Under two arms of a spraying drone hangs a bar with a nozzle at each end. Each bar needs an upright to hang from. Heights are from the bar's top.

- Bar: a round socket, 16.2 mm in diameter and 26 mm deep, starting at 0. An M4 bolt crosses it fore and aft at 18 mm.
- Arm: its underside is at 180.5 mm. A split clamp grips a 16 mm round from 146 mm up, with a 4.8 mm peg from the front and one from the rear at 162 mm. The pegs reach 2 mm in.
- Load: a 50 N knock at a nozzle's tip, 94 mm below the datum and up to 157 mm to the side.
- The bar must not turn.
- Farm chemicals and daily washing.

The yearly need is 6,000.

Everything round this part is made for a 16 mm round, so the wall and the material are what is left to settle. I take 6061-T6 tube with a 1 mm wall, anodised against the chemicals.

A knock of 50 N at the nozzle's tip acts 240 mm below the clamp's mouth. That is 12 N m on 166 mm³, or 72 MPa, about a quarter of yield. The bolt hole lies lower, where the moment is less than half.

A knock to the side also twists the stem, with 50 N × 157 mm = 7.9 N m. The holes carry that without relying on grip: 4.1 mm for the bolt at 18 mm, and 5 mm for the pegs at 162 mm, both through both walls and in line. Shared by the two walls, the twist is about 520 N at each.

The tube is sawn to 179.5 mm, which leaves 1 mm under the arm.

The model, in OpenSCAD:

```openscad
// Sprayer stem.

$fn = 96;

TUBE_D = 35;
STEM_D = 16;
STEM_WALL = 1;
BAR_Z = -198;
BAR_BOLT = 18;
STEM_PEG = 36;  // a peg in each half of the clamp carries and clocks the stem
STEM_PEG_HOLE = 5;

STEM_L = -BAR_Z - TUBE_D / 2 - 1;

module tube(d, wall, length) {
    linear_extrude(length)
        difference() {
            circle(d = d);
            circle(d = d - 2 * wall);
        }
}

// A bore of diameter d along y, right through the stem at height z.
module cross_bore(z, d) {
    translate([0, 0, z])
        rotate([90, 0, 0])
            cylinder(d = d, h = 2 * STEM_D, center = true);
}

difference() {
    tube(STEM_D, STEM_WALL, STEM_L);
    cross_bore(BAR_BOLT, 4.1);
    cross_bore(-BAR_Z - STEM_PEG, STEM_PEG_HOLE);
}
```
